- Holds an upright plate of air valves on top of a robot's elbow casing.
- Datum: the casing's flat top, z = 0, and the plate's rear face, x = 0. The bracket stands behind that face.
- The casing has four M8 threads, 15 deep, at x = 36 and 68 behind the plate, 52 mm apart across.
- The plate is 5 mm thick and starts at z = 39. Two M8 screws come through it from the front at z = 74, 60 mm apart, on the same centre line as the four.
- Plate and valves weigh 6 kg, centred at about z = 240. The arm shakes them with up to 3 g.
- Nobody can hold a nut behind the plate.
- Welding hall; 800 a year.

One bent angle of mild steel joins the two faces. It is laser-cut and folded once, so there is no weld to distort.

The plate's screws need threads in the bracket itself. M8 wants about one diameter of thread, which sets the sheet at 8 mm. That is also strong enough: 6 kg at 3 g is 177 N, and over 0.24 m it bends the foot with 42 N m, or 54 MPa across the 74 mm left beside the nearer screw holes.

The inner bend radius is 12 mm, 1.5 times the thickness. The nearer foot holes sit 16 mm from the end of the bend, so the screw heads bear on flat metal. The upright stops at z = 96, just above the plate's screws; the stiff plate carries the valves from there.

The model, in OpenSCAD:

```openscad
// Valve bracket. Z = 0 is the casing's top; the plate's rear face lies at x = 16 here, and the screws' centre line at y = 142.

$fn = 96;
eps = 0.1;

CLEAR = 9;  // M8 clearance hole
THREAD = 8;  // M8 tapped hole

CASING_TOP = 375;
VALVE_FOOT_SCREWS = [for (x = [116, 168], y = [20, 52]) [x, y]];
VALVE_ANGLE_SHEET = 8;
VALVE_PLATE_Y = -16;
VALVE_PLATE_SCREWS = [[112, 449], [172, 449]];

// a quarter turn from the casing's axes, in which the foot's screws are listed: x here is their -y, and y their x
foot_end = -66;
plate_top = 96;
bend_radius = 12;  // inner
y0 = 96;
y1 = 188;

function arc(centre, r, from, to, n = $fn / 4) =
    [for (i = [0 : n]) let (a = from + (to - from) * i / n) centre + r * [cos(a), sin(a)]];

// Bent sheet, seen along Y: corners (x, z)
module section() {
    rear = -VALVE_PLATE_Y;
    outer_radius = bend_radius + VALVE_ANGLE_SHEET;
    centre = [rear - outer_radius, outer_radius];
    polygon(concat(
        [[foot_end, 0]],
        arc(centre, outer_radius, -90, 0),
        [[rear, plate_top], [rear - VALVE_ANGLE_SHEET, plate_top]],
        arc(centre, bend_radius, 0, -90),
        [[foot_end, VALVE_ANGLE_SHEET]]
    ));
}

// Hole through the sheet, from z = 0 up
module hole(d) {
    translate([0, 0, -eps])
        cylinder(d = d, h = VALVE_ANGLE_SHEET + 2 * eps);
}

difference() {
    translate([0, y1, 0])
        rotate([90, 0, 0])
            linear_extrude(y1 - y0)
                section();

    for (p = VALVE_FOOT_SCREWS)
        translate([-p[1], p[0], 0])
            hole(CLEAR);

    for (p = VALVE_PLATE_SCREWS)
        translate([-VALVE_PLATE_Y, p[0], p[1] - CASING_TOP])
            rotate([0, -90, 0])
                hole(THREAD);
}
```
